- Hangs a tail boom on the wing's rear tube. Two of them serve each boom.
- Datum: the rear tube's axis, which runs along the span; distances in mm.
- The tube is 25 in diameter and must not be drilled.
- An M6 screw comes up from the boom, 27 ahead of the axis. Its tip ends 6.5 below the level of the axis.
- Lower wing skin, inside: 19 below the axis, flat. The lug lies on it.
- Upper wing skin, inside: 25 above the axis at 40 ahead, 16.5 above it over the tube, 12 above it at 20 behind.
- Load: 840 N along the screw, up or down.
- Closed in for the aircraft's life.
- 120 a year.

The tube may not be drilled, so the lug goes right round it and is bonded. I mill it from 6061-T6, 16 mm thick, with a 25.2 mm bore for a 0.1 mm glue line.

The screw pulls 27 mm off the axis: 840 × 0.027 = 23 N·m of twist on the bond. Over 25 mm diameter and 16 mm width that is 1.4 MPa of shear, which epoxy carries well.

The profile fills the wing's depth, flat below and sloping above, from 37 mm ahead of the axis to 19 behind. The wall over the tube is thinnest, about 3 mm, because the wing leaves no more.

The M6 thread runs right through from the flat underside, so it can be tapped in one pass. The screw engages a little over 12 mm of it, twice its diameter.

CAD program (build123d, mm):

```python
"""Rear lug."""

import math
from functools import cache
from build123d import *

BOND = 0.1
SKIN = 1
WING_LE, WING_BOTTOM, INCIDENCE = 1106.5, 662, 3.5  # the flat underside is level
ROOT_CHORD, TIP_CHORD, TIP_SETBACK = 507, 245, 25
WING_BREAK = 820
WING_END = 2920
LOWER_NOSE = 0.16  # share of the chord ahead of the flat underside
REAR_SPAR = (1465, 682)
REAR_D = 25
FLAP_RADIUS, FLAP_CHORD, WEDGE = 10.5, 88, 112  # nose inside the skin; hinge to trailing edge; straight run of the fixed skin
LUG_THICK = 16
REAR_BOLT_Y = 1438
REAR_LUG = (-37, 19)


def tan(degrees):
    return math.tan(math.radians(degrees))


def heading(degrees):
    return math.cos(math.radians(degrees)), math.sin(math.radians(degrees))


def limit(holds, good, bad):
    """The last value between good and bad at which a test still holds."""
    for _ in range(22):
        middle = (good + bad) / 2
        good, bad = (middle, bad) if holds(middle) else (good, middle)
    return good


def outline(corners):
    """A face from corners (x, y) or (x, y, radius)."""
    points = [Vector(*c[:2]) for c in corners]
    ends, edges = [], []
    for k, (corner, point) in enumerate(zip(corners, points)):
        back, ahead = (points[k - 1] - point).normalized(), (points[(k + 1) % len(points)] - point).normalized()
        run = corner[2] / tan(back.get_angle(ahead) / 2) if len(corner) > 2 else 0
        ends.append((point + back * run, point + ahead * run, -back))
    for k, (start, end, way) in enumerate(ends):
        edges += [Edge.make_line(ends[k - 1][1], start)] + ([Edge.make_tangent_arc(start, way, end)] if start != end else [])
    return facing_up(edges)


def facing_up(edges):
    face = Face(Wire(edges))
    return face if face.normal_at().Z > 0 else -face


FLAP_ANGLE = math.degrees(math.asin(FLAP_RADIUS / FLAP_CHORD))


def wing_foil(chord, way):
    return (chord, WEDGE, tan(2 * FLAP_ANGLE - INCIDENCE)) if way > 0 else (chord, chord * (1 - LOWER_NOSE), tan(INCIDENCE))


def foil_height(foil, s):
    chord, run, slope = foil
    share = max(s, 0) / (chord - run)
    return slope * (math.sqrt(share) * (run * (1.5 - share / 2) + (chord - run) * (1 - share)) if share < 1 else chord - s)


WING = Location((0, WING_LE, WING_BOTTOM + SKIN + ROOT_CHORD * heading(INCIDENCE)[1]), (-INCIDENCE, 0, 0))


def in_wing(y, z):
    point = (WING.inverse() * Pos(0, y, z)).position
    return point.Y, point.Z


def wing_plan(x):
    """Set-back of the leading edge, and chord."""
    share = max(x - WING_BREAK, 0) / (WING_END - WING_BREAK)
    return TIP_SETBACK * share, ROOT_CHORD + (TIP_CHORD - ROOT_CHORD) * share


def inside_wing(point):
    back, chord = wing_plan(point.X)
    return abs(point.Z) < foil_height(wing_foil(chord, point.Z), point.Y - back)


WING_FLOOR = WING_BOTTOM + SKIN + BOND


def wing_roof(y):
    return limit(lambda z: inside_wing(Vector(0, *in_wing(y, z))), REAR_SPAR[1], 800) - BOND


def lug(spar, d, corners, bolt_y, hole):
    """Bonded round a spar; drawn about its axis."""
    with BuildPart() as piece:
        with BuildSketch():
            add(outline([(y, z - spar[1], 3) for y, z in corners]))
            Circle(d / 2 + BOND, mode=Mode.SUBTRACT)
        extrude(amount=LUG_THICK)
        with Locations(Plane((bolt_y - spar[0], 0, LUG_THICK / 2), z_dir=(0, 1, 0))):
            Hole(hole / 2)
    return piece.part


@cache
def make_rear_lug():
    corners = [(y, WING_FLOOR) for y in REAR_LUG] + [(y, wing_roof(REAR_SPAR[0] + y)) for y in REAR_LUG[::-1]]
    return lug(REAR_SPAR, REAR_D, corners, REAR_BOLT_Y, 6)


result = make_rear_lug()
```
